Please design the bedding under a row of ten battery cells. The row is bolted down at its two end plates only; between them the cells need support from a steel beam on the housing's floor.

Take the middle of the beam's top as datum. The beam's flat top is 400 mm long and 50 mm wide. The row's underside, a smooth plastic sheet, ends up 1.5 mm above it, and this gap varies with the welding of the floor. Two steel hoops stand 1 mm down from the underside. They run lengthwise, with their inner edges 24 mm either side of the middle.

The ten cells weigh 1.15 kg each, and at worst the bedding carries them all. The row is lowered the last 3 mm straight down. Everything sits in a sealed housing, at -10 to 40 °C outside. One for each row makes 60,000 a year.

The gap between row and beam is 1.5 mm but not exactly so, and a hard packing would either miss the cells or lift the row off its bolted ends. A foam strip follows the gap instead. It is cut on a steel-rule die.

The foam is 2 mm thick and is squeezed to 1.5 mm, by 25%. It still touches where the gap is a few tenths wider.

The width is 44 mm. The hoops leave 2 x 24 = 48 mm between them, so the pad has 2 mm to spare on each side and presses on the row, not on the steel. It also stays within the beam's 50 mm flat.

It runs the beam's full 400 mm, so every cell finds support. If it carried all ten cells, the pressure would be 113 / (400 x 44) = 0.006 N/mm².

The part in FreeCAD (millimetres):

```python
"""Row pad. Beds the row on its beam, between the straps.

Drawn unsqueezed about its own middle, so the beam's top is at z = -1.
"""

import FreeCAD as App
import Part
from FreeCAD import Vector

CELLS = 10
CELL_T = 40
PAD_GAP = 1
END_LINER = 0.5
CELL_PITCH = CELL_T + PAD_GAP
STACK_L = CELLS * CELL_PITCH - PAD_GAP
END_T = 16
END_X = STACK_L / 2 + END_LINER + END_T / 2
CROSS_BEAM_W = 20
BEAM_L = 2 * END_X - CROSS_BEAM_W - 6
ROW_PAD_W, ROW_PAD = 44, 2  # squeezed to 1.5

length = BEAM_L
width = ROW_PAD_W
t = ROW_PAD

part = Part.makeBox(length, width, t, Vector(-length / 2, -width / 2, -t / 2))
corners = [e for e in part.Edges if e.BoundBox.ZLength > t / 2]
part = part.makeFillet(1, corners)

result = part
Part.show(result)
```
